Needed: the upper half of a clamp that fixes a spray gun to a horizontal tube, so that it can be slid and tilted by hand and then locked. 300 a year.

From the tube's axis, y is up, x across the tube and z along it. The tube is 35 mm across. The lower clamp half closes from below with two M6 screws at x = ±25, z = 0, which reach 10 mm above the axis. Leave 2 mm between the halves. On top, the gun's cradle sits on a flat face at y = 31. It is 32 mm deep along x and has two M5 threads at z = ±11, 13 mm deep.

The gun's round body hangs down to y = 20 and slides back until it meets your part, so depth along x costs reach. Gun and hoses load the clamp with up to 15 N m about the tube. Thinner and overspray settle on it.

Friction has to hold 15 N m. That depends on the screws' pull and the tube's radius, not on the length of the bore. Length spreads the pull over the tube, and leaves 6.5 mm of whole bore at each end, beyond the counterbores for the cradle's screws. I make the saddle 45 mm long, milled from 6061-T6. With two M6 screws at 5 kN each and a friction of 0.15, the clamp holds 2 × 0.15 × 10,000 × 0.0175 = 52 N m.

Across the tube it is 66 mm, which leaves 5 mm of metal outside the M6 threads and no more, because the gun's body stops there. The threads run up to 17 mm above the axis, past the screws' ends.

Above y = 24 the block narrows to a 32 mm pedestal, as deep as the cradle, with 6.5 mm radii at its foot. The cradle's M5 screws go in from the bore side. Their 10 mm counterbores leave 7 mm under the heads, which then clear the tube by 1.5 mm. Once the tube is in, nobody can undo them by mistake.

The model, in CadQuery:

```python
"""Tube saddle."""

import cadquery as cq

CLEAR = {3: 3.4, 4: 4.5, 5: 5.5, 6: 6.6, 8: 9, 10: 11}
TUBE_D = 35
SPLIT = 2
SADDLE_W = 45
SADDLE_D = 66
SADDLE_H = 24
PEDESTAL_H = 31
SADDLE_SCREW = 25
RING_T = 32
TIE_SCREW, TIE_GRIP = 11, 7


def discs(points, diameter, height):
    """Upright cylinders standing on the tube's centre plane."""
    return cq.Workplane("XZ").pushPoints(points).circle(diameter / 2).extrude(-height)


base = cq.Workplane("XY", origin=(0, SPLIT / 2, 0))
pedestal = base.box(RING_T, PEDESTAL_H - SPLIT / 2, SADDLE_W, centered=(True, False, True))
inner_corners = cq.selectors.BoxSelector(
    (-RING_T / 2 - 1, SADDLE_H - 1, -1), (RING_T / 2 + 1, SADDLE_H + 1, 1)
)

p = (
    base.box(SADDLE_D, SADDLE_H - SPLIT / 2, SADDLE_W, centered=(True, False, True))
    .edges("|Z and >Y")
    .fillet(1.5)
    .union(pedestal)
    .edges("|Z")
    .edges(inner_corners)
    .fillet(6.5)
)
p = p.cut(cq.Workplane("XY").circle(TUBE_D / 2).extrude(SADDLE_W, both=True))
p = p.cut(discs([(s * SADDLE_SCREW, 0) for s in (-1, 1)], 6, 17))
ties = [(0, s * TIE_SCREW) for s in (-1, 1)]
p = p.cut(discs(ties, CLEAR[5], PEDESTAL_H))
p = p.cut(discs(ties, 10, PEDESTAL_H - TIE_GRIP))

result = p
```
